The front of our locker is a doorway, and its four corners need tying so that the frame can't lean and jam the door. One part should serve all four, which makes 4,000 a year.

At each corner an upright post and a level flange meet at right angles, and the part is clamped flat between or behind them. Datum: the M5 screw where the two cross. One more M5 screw sits 50 mm along the post and one 50 mm along the flange; holes are 5.8 mm. The flat room is 13 mm to either side of each line of screws, and from the datum it runs 70 mm along the post but only 62 mm along the flange: just beyond that, a lip on the locker's top comes down past the upper two when the top is put on. The neighbours leave a 1.5 mm space for its thickness.

Allow for 10 N·m in the plane of the joint. Two of the four can be seen and touched, in a damp room.

Three screws at a right angle suggest a flat L. Loaded in its own plane, even thin plate is stiff, so the 1.5 mm space is enough.

The legs are 24 mm wide and end 10 mm past their outer holes. Counting only one leg's width less a hole, 10 N·m gives 10,000 / 142 mm³ = 70 N/mm², half of what soft galvanised steel bears. The outer screws, 50 mm away, each hold 200 N.

The L is symmetrical about its diagonal and has no folds, so turning it fits all four corners.

It is laser cut from galvanised sheet; a blanking die would not pay at this number. All outline corners are rounded by 1.5 mm and the parts are tumbled, since fingers reach the visible ones. The leg ends taper slightly.

The part in CadQuery (millimetres):

```python
"""Corner brace. A flat L about its corner screw."""

import cadquery as cq

PLATE = 1.5  # thickness of the sheet, and radius of the outline's corners
HOLE = 5.8
BRACE_PITCH = 50
BRACE_W, BRACE_END = 24, 10
BRACE_TAPER, BRACE_TAPER_L = 3, 11
BRACE_HOLES = [(0, 0), (BRACE_PITCH, 0), (0, BRACE_PITCH)]

w, tip = BRACE_W / 2, BRACE_PITCH + BRACE_END
leg = [(tip - BRACE_TAPER_L, -w), (tip, BRACE_TAPER - w), (tip, w - BRACE_TAPER), (tip - BRACE_TAPER_L, w)]
brace = (
    cq.Workplane("XY")
    .polyline([(-w, -w), *leg, (w, w), *[(y, x) for x, y in reversed(leg)]])
    .close()
    .extrude(PLATE)
    .edges("|Z")
    .fillet(PLATE)
    .faces(">Z")
    .workplane(origin=(0, 0, 0))
    .pushPoints(BRACE_HOLES)
    .hole(HOLE)
)

result = brace
```
